In a robot's wrist the hand is hinged between a gearbox on one side and your part on the other. Yours stays still, fixed to the aluminium wrist housing, and a drive shaft runs through it. All heights are along the hinge axis from the wrist centre.

- Housing: bore 45 H7 from 27 to 44, then an open recess 76 across with its floor at 44. We'll tap it to suit.
- Hand: turns on a 50 × 72 × 12 ball bearing lying from 64 to 76, with a 55 × 72 × 8 lip seal from 55 to 63.
- Shaft: runs at 3,500 rpm in two 12 × 28 × 8 bearings, from 27.5 to 35.5 and from 68.5 up. Its shoulder between them is 15 across. A spiral bevel gear on its inner end thrusts it outward or inward, depending on the sense of the torque. It must never be pinched endwise.

The worst side load at the hand's bearing is 2 kN, with the box held out sideways. Grease all round; 600 a year.

Everything here shares one axis, so it is a stepped sleeve, turned from C45. No single holding leaves both ends and the whole outside free for grinding. The two 28 mm seats are therefore ground first, in one holding, the far one with a 20 mm wheel through the 24 mm bore. The pilot, the seal's track and the seat of the hand's bearing follow in one holding, on a mandrel in those seats.

Outside, a 44.96 mm spigot fills the housing's bore for 16.5 mm and centres the sleeve. A 73 mm flange, 4 mm thick, sits in the recess and is held by four M4 screws on a 64 mm circle. The flange takes the tilting load, as the spigot has 0.04 mm of play. With the screws drawn to 4 kN each, its face (a 73/45 ring, core radius 12.6 mm) opens only at 16 kN × 12.6 mm = 200 N m; the side load brings 2 kN × 26 mm = 52 N m. Beyond it comes a 55 mm step as the seal's track, then 50.02 mm as a press seat for the hand's bearing.

Stress hardly matters: 2 kN × 22 mm = 44 N m on a 55 mm sleeve with a 24 mm bore is 3 MPa. The bearings set the sizes.

Inside, two 28 mm seats take the shaft's bearings, with a 24 mm bore between them. The outer seat's shoulder stands at 68.4, 0.1 short of its bearing. The two bearings therefore can't be clamped against each other, provided that the 32.9 mm between the sleeve's shoulders and the 33 mm between the shaft's are each held within ±0.04. Ordinary turning, at ±0.15, could use up the 0.1. The inner bearing takes the thrust outward; thrust inward closes the 0.1 and goes to the outer one.

The model, in FreeCAD:

```python
"""Trunnion."""

import math

import FreeCAD as App
import Part
from FreeCAD import Vector

PLAY = 0.04
PRESS = 0.02
CLEAR = {3: 3.4, 4: 4.5, 5: 5.5, 6: 6.6, 8: 9, 10: 11, 12: 13.5, 16: 17.5, 20: 22}  # ISO 273
BEARINGS = {6001: (12, 28, 8), 6702: (15, 21, 4), 6901: (12, 24, 6), 6906: (30, 47, 9), 6910: (50, 72, 12)}


def ring(d, count, start=0.0, about=(0, 0)):
    """Spots evenly spaced on a bolt circle."""
    turns = [math.radians(start + 360 * k / count) for k in range(count)]
    return [(about[0] + d / 2 * math.cos(t), about[1] + d / 2 * math.sin(t)) for t in turns]


CARTRIDGE_D = 45
TRUNNION_SCREWS = ring(64, 4, 45)
TRUNNION_FACE = 44
CHEEK_FLOOR = 76
SUPPORT_Y = CHEEK_FLOOR - BEARINGS[6910][2]
END_FLOAT = 0.1  # of the shaft: the gap between its outer bearing, at 68.5, and the shoulder of that bearing's seat
CARTRIDGE_BORE = [(28, 27.5, 35.5), (24, 35.5, 68.5 - END_FLOAT), (28, 68.5 - END_FLOAT, CHEEK_FLOOR)]
TRUNNION = [
    (CARTRIDGE_D - PLAY, 27.5, TRUNNION_FACE),
    (73, TRUNNION_FACE, 48),
    (55, 48, SUPPORT_Y),
    (50 + PRESS, SUPPORT_Y, CHEEK_FLOOR),
]


def stepped(steps, chamfer=0.0, side=1):
    """Corners (radius, height) along steps; side is 1 for a shaft and -1 for a bore."""
    corners = []
    for k, (d, start, end) in enumerate(steps):
        for z, way, other in ((start, 1, k - 1), (end, -1, k + 1)):
            rise = side * (d - steps[other][0]) / 2 if 0 <= other < len(steps) else math.inf
            c = chamfer if rise > chamfer + 0.3 else 0
            corners += [(d / 2 - side * c, z), (d / 2, z + way * c)][::way] if c else [(d / 2, z)]
    return corners


def turn(outer, inner, chamfer=0.5):
    """A turned shape along z with its bore: steps as (diameter, from, to), and the chamfer on each outer corner."""
    profile = stepped(outer, chamfer) + stepped(inner, chamfer, -1)[::-1]
    points = [Vector(r, 0, z) for r, z in profile]
    face = Part.Face(Part.makePolygon(points + points[:1]))
    return face.revolve(Vector(0, 0, 0), Vector(0, 0, 1), 360)


part = turn(TRUNNION, CARTRIDGE_BORE)
screws = [
    Part.makeCylinder(CLEAR[4] / 2, 49 - TRUNNION_FACE, Vector(x, y, TRUNNION_FACE))
    for x, y in TRUNNION_SCREWS
]

result = part.cut(screws)
Part.show(result)
```
